Two 5 mm leads wind on a small drum as a robot's wrist swings through 270°, and this piece closes the drum's outer side. It has two tasks: keep the leads from climbing off the track, and clamp them where they enter. Measured from the drum's flat outer face, the track is a cylinder of 24.5 mm radius and its far flange has a radius of 30 mm. The leads enter through a slot 9.5 mm deep, one above the other. Three M3 screws pass through at radius 17 mm, at 0°, 130° and 230°. A fixed round wall of 31 mm radius surrounds the drum, and a cover lies 7.7 mm above its face; the screws' heads are 3 mm high. The leads press only lightly. One goes into each of 400 robots a year, in a closed and dry housing.

A plain disc does both tasks. At 60 mm across it overhangs the track by 5.5 mm, more than a lead's thickness, and turns 1 mm clear of the fixed wall.

Its flat underside does the clamping. Two 5 mm leads stand 10 mm high in a 9.5 mm slot, so drawing the disc down on the drum squeezes them by half a millimetre.

It is 2 mm thick. With the screw heads that makes 5 mm, and 2.7 mm stay free under the cover. The edges are rounded by 0.8 mm, because the leads rub along the rim as they wind on and off. The three 3.4 mm holes are unevenly spaced like the drum's own.

PA12 is smooth enough for the leads once tumbled, and powder printing makes 400 a year without a mould.

The part in CadQuery (millimetres):

```python
"""Drum cap. The drum's outer flange, which squeezes the two leads in their slot"""

import math
import cadquery as cq


def polar(r, angle):
    return r * math.cos(math.radians(angle)), r * math.sin(math.radians(angle))


CLEAR = {3: 3.4, 4: 4.5, 5: 5.5, 6: 6.6, 8: 9, 10: 11, 14: 15.5, 16: 18}
DRUM_RIM = 30
TRAY_WALL = 2
DRUM_TAPS = [polar(17, angle) for angle in (0, 130, 230)]  # x points to the mouth of the drum's slot

cap = (
    cq.Workplane("XY")
    .circle(DRUM_RIM)
    .extrude(TRAY_WALL)
    .edges("%CIRCLE")
    .fillet(0.8)
    .faces(">Z")
    .workplane(origin=(0, 0, TRAY_WALL))
    .pushPoints(DRUM_TAPS)
    .hole(CLEAR[3])
)

result = cap
```
